Guests take their order from a round bay, which a curved panel closes. The panel revolves about the bay's upright axis.

Datum: that axis and the top of the plate under the bay; the doorway is centred on -90 degrees.

- Doorway to cover: up to 156 mm each side of the middle, from 20 to 397 mm high, in a frame outside radius 212.5 at the foot and 208.5 at the top. A web on the frame, 4.5 mm above the panel's top and shoulder, closes what the panel leaves open there.
- Bay behind: radius 192 at the foot, 198 from 344 mm up; its rounded roof ends at 378 mm.
- A flat steel carrier, top at 386.5 mm and radius 158, has M4 threads at radius 148, at -132, -104, -76 and -48 degrees.
- The lower edge runs in a groove from radius 203.2 to 209.2; its floor is at 2.5 mm and its rim at 13 mm.
- Must survive knocks from luggage and hide the goods.
- 2,000 a year.

The panel has to turn in a narrow ring between bay and frame and take knocks without cracking. Dark-tinted polycarbonate is tough and hides the goods; moulding gives the curve directly.

It is a 3.5 mm wall spanning 99 degrees at the foot and 110 at the top. Its edges reach 158 mm to each side at the foot and 166 mm where the shoulder begins, so they lap behind the frame by 2 mm at the doorway's foot and by 10 mm below the shoulder. The outer radius falls from 208 mm at the foot to 204 mm at the top. This 0.6 degree taper lets the panel lift off a round core, and it still clears the bay by 3 mm. Upright side edges, however, would stand parallel to that lift and have no draft over their 385 mm. A plain two-part mould would scrape there, or need a slide along the full height of each edge. So both edges lean 3 degrees, which brings each of them 20 mm further in at the foot, along the curve, than an upright edge from the same top would stand. The mould's halves shut on these slopes and part without rubbing, and no slide is needed.

At the top an R42 shoulder turns the wall inward to a level flange, down to radius 136. The flange lies on the carrier and stiffens the upper edge. Its four 5 mm holes leave room for shrinkage. The foot ends at 5 mm, inside the groove but 2.5 mm off its floor, so the carrier alone bears the weight.

The part in CadQuery (millimetres):

```python
"""Door panel. Heights count from the ground; the brief's datum, the top of the plate under the bay, lies at 502."""

import math
import cadquery as cq

CLEAR = {3: 3.4, 4: 4.5, 5: 5.5, 6: 6.6, 8: 9}  # ISO 273, medium
DOOR_WALL = 3.5
DOOR_HALF = 55  # degrees to each side, at the top
SHUT_OFF = 3  # degrees, of a long edge on which a mould's halves shut
DOOR_Z, DOOR_TOP = 507, 892
DOOR_ROWS = ((208, DOOR_Z), (204, DOOR_TOP, 42), (136, DOOR_TOP))  # radius, height, blend
DOOR_SCREW_R, DOOR_SCREW_ANGLES = 148, (-132, -104, -76, -48)


def polar(radius, degrees):
    return radius * math.cos(math.radians(degrees)), radius * math.sin(math.radians(degrees))


DOOR_SCREWS = [polar(DOOR_SCREW_R, a) for a in DOOR_SCREW_ANGLES]

(foot_r, _), (top_r, _, blend), (rim_r, _) = DOOR_ROWS
lean = math.atan2(foot_r - top_r, DOOR_TOP - DOOR_Z)
reach = blend * math.tan((math.pi / 2 - lean) / 2)  # from the corner to the ends of its blend
blend_r, blend_z = top_r + reach * math.sin(lean), DOOR_TOP - reach * math.cos(lean)
wall_r, wall_z = DOOR_WALL * math.cos(lean), DOOR_WALL * math.sin(lean)  # the wall's thickness, square to its lean

door = (
    cq.Workplane("XZ")
    .moveTo(foot_r, DOOR_Z)
    .lineTo(blend_r, blend_z)
    .tangentArcPoint((top_r - reach, DOOR_TOP), relative=False)
    .lineTo(rim_r, DOOR_TOP)
    .lineTo(rim_r, DOOR_TOP - DOOR_WALL)
    .lineTo(top_r - reach, DOOR_TOP - DOOR_WALL)
    .tangentArcPoint((blend_r - wall_r, blend_z - wall_z), relative=False)
    .lineTo(foot_r - wall_r, DOOR_Z - wall_z)
    .close()
    .revolve(360, (0, 0, 0), (0, 1, 0))
)

for side in (-1, 1):  # the long edges lean, so that the panel widens toward the top and lifts free
    normal = (*polar(1, -90 - side * (90 - DOOR_HALF)), math.tan(math.radians(SHUT_OFF)))
    kept = cq.Workplane(cq.Plane(origin=(0, 0, DOOR_TOP), normal=normal)).rect(1000, 1000).extrude(500)
    door = door.intersect(kept)

door = (
    door.faces(">Z")
    .workplane(origin=(0, 0, DOOR_TOP))
    .pushPoints(DOOR_SCREWS)
    .hole(CLEAR[4] + 0.5)
)

result = door
```
